- Drives a sliding bar that pulls benches on to a cart. Datum: the bar's middle.
- Hangs under the bar's flat seat, teeth down. The bar's wall there is 5 mm thick, and M6 × 16 screws come through it from above at ±180 and ±540 mm.
- Meshes with a pinion of module 2.5, 60 teeth, 20°, 25 mm wide. Pitch line 22.5 mm below the seat.
- The pinion stays at one place while the bar moves 545 mm each way.
- Tooth force: 1.2 kN at most, 0.19 m/s.
- Damp air, occasional grease.
- Ten a year.

A pitch line 22.5 mm below the seat plus one module of tooth height makes 25 mm, and the pinion is 25 mm wide. A 25 mm square bar of C45 therefore fits with no waste.

The bar is 1,160 mm long and has 147 tooth gaps at 7.854 mm pitch, 1,154 mm of toothing. At 545 mm of travel about 32 mm of teeth remain beyond the pinion's middle, so the mesh stays full.

With a form factor near 0.48, tooth bending is 1,200 / (25 × 2.5 × 0.48) = 40 MPa; C45 needs no hardening for that.

Four blind M6 holes, 13 mm deep, are tapped from the back. The screws enter 11 mm, and 6 mm of steel remains under the tooth roots. It is sawn, toothed, tapped and zinc plated.

The part in build123d (millimetres):

```python
"""Rack. Square bar along x, centred, with its teeth downward."""

import math
from collections import namedtuple
from build123d import *

DOWN = (0, 0, -1)
ON = (Align.CENTER, Align.CENTER, Align.MIN)
CUT = Mode.SUBTRACT
Drill = namedtuple("Drill", "at along d depth kind", defaults=["plain"])  # kind: plain, tap, blind tap, ream, or nut for a rivet nut
RivetNut = namedtuple("RivetNut", "hole head length thread")  # length: once it is set
RIVET_NUTS = {5: RivetNut(7, 9, 11.5, 7.5), 8: RivetNut(11, 13, 14.5, 10.5)}  # countersunk, for walls too thin to tap
MODULE = 2.5
RACK_W = 25
RACK_GAPS = 147
RACK_LENGTH, RACK_SCREWS = 1160, (-540, -180, 180, 540)
RACK_PITCH = math.pi * MODULE


def peg(at, along, d, length, mode=Mode.ADD):
    """A cylinder that starts at a point."""
    with Locations(Plane(at, z_dir=along).location):
        Cylinder(d / 2, length, align=ON, mode=mode)


def drill(holes):
    for hole in holes:
        if hole.kind == "nut":
            size = RIVET_NUTS[hole.d]
            peg(hole.at, hole.along, size.hole, hole.depth, CUT)
            with Locations(Plane(hole.at, z_dir=hole.along).location):
                Cone(size.head / 2, size.hole / 2, (size.head - size.hole) / 2, align=ON, mode=CUT)
        else:
            peg(hole.at, hole.along, hole.d, hole.depth, CUT)


RACK_HOLES = [Drill((x, 0, RACK_W / 2), DOWN, 6, 13, "blind tap") for x in RACK_SCREWS]
PRESSURE_ANGLE = math.radians(20)

pitch, line, lean = RACK_PITCH, MODULE - RACK_W / 2, math.tan(PRESSURE_ANGLE)
mouth, floor = pitch / 4 + MODULE * lean, pitch / 4 - 1.25 * MODULE * lean
gap = [(-mouth, line - MODULE), (-floor, line + 1.25 * MODULE), (floor, line + 1.25 * MODULE), (mouth, line - MODULE)]
teeth = [((k - (RACK_GAPS - 1) / 2) * pitch + x, z) for k in range(RACK_GAPS) for x, z in gap]
end, half = RACK_LENGTH / 2, RACK_W / 2
with BuildPart() as rack:
    with BuildSketch(Plane.XZ):
        Polygon((end, -half), (end, half), (-end, half), (-end, -half), *teeth, align=None)
    extrude(amount=half, both=True)
    drill(RACK_HOLES)

result = rack.part
```
